A 7 kg battery slides into an indoor robot from behind. Something removable has to keep it there, and also carry the hatch that closes the body.

Datum: the line through two M5 threads in the flat rear faces of two pillars, 200 mm apart and each 19 mm wide.

- The battery is 170 mm wide. Its back ends 3 mm in front of the pillars' faces, and a foam pad of 100 x 28 mm fills that gap.
- The hatch has two 18 mm bosses, 65 mm to each side of the middle, which end 6.35 mm behind the pillars' faces. It is held there by M4 screws.
- The battery's plug begins 22 mm above the datum line, and must stay free.
- Room: 228 mm wide, 25 mm below the line.
- Load: 130 N backward, spread over the pad, if the robot is jerked while lying on its back.
- Staff remove it at every battery change. 20 are needed a year.

The job is a short beam between two pillars. The hatch's bosses set its thickness at 6.35 mm, which is a stock plate, so the bar is cut by laser from 6061-T6.

It is 220 mm long, to cover both pillars and still pass the 228 mm opening. Its 30 mm height backs the whole pad, and ends 7 mm below the battery's plug.

With 130 N spread over 100 mm of the 200 mm span, the bending moment is 65 x 100 - 65 x 25 = 4,900 N mm. The section modulus is 30 x 6.35² / 6 = 202 mm³, which gives 24 MPa, far below the alloy's yield.

Two 5.5 mm holes take the pillar screws. Two M4 threads, 65 mm from the middle, take the hatch, so it needs no nuts behind the bar. The corners are rounded to 4 mm, since hands pass them at each change.

The part in CadQuery (millimetres):

```python
"""Battery bar. Presses the battery against the end of its bay, and carries the hatch.

Its origin is the middle of the line between the pillars' threads, on their rear faces; y points up and z backward.
"""

import cadquery as cq

PLATE = 6.35
CLEAR = {3: 3.4, 4: 4.5, 5: 5.5, 6: 6.6, 8: 9.0}
SIDES = (1, -1)  # the two sides of the middle


def mirrored(*spots):
    return [(s * x, y) for x, y in spots for s in SIDES]


BASE_TAIL = 210
PILLAR_D = 19.05
REAR_PILLARS = mirrored((100, BASE_TAIL - PILLAR_D / 2))
BAR = (220, 30)
BAR_SCREWS = mirrored((REAR_PILLARS[0][0], 0))
HATCH_SCREWS = mirrored((65, 0))

result = (
    cq.Workplane("XY")
    .rect(*BAR)
    .extrude(PLATE)
    .edges("|Z")
    .fillet(4)
    .faces(">Z")
    .workplane(origin=(0, 0, PLATE))
    .pushPoints(BAR_SCREWS)
    .hole(CLEAR[5])
    .faces(">Z")
    .workplane(origin=(0, 0, PLATE))
    .pushPoints(HATCH_SCREWS)
    .hole(4)
)
```
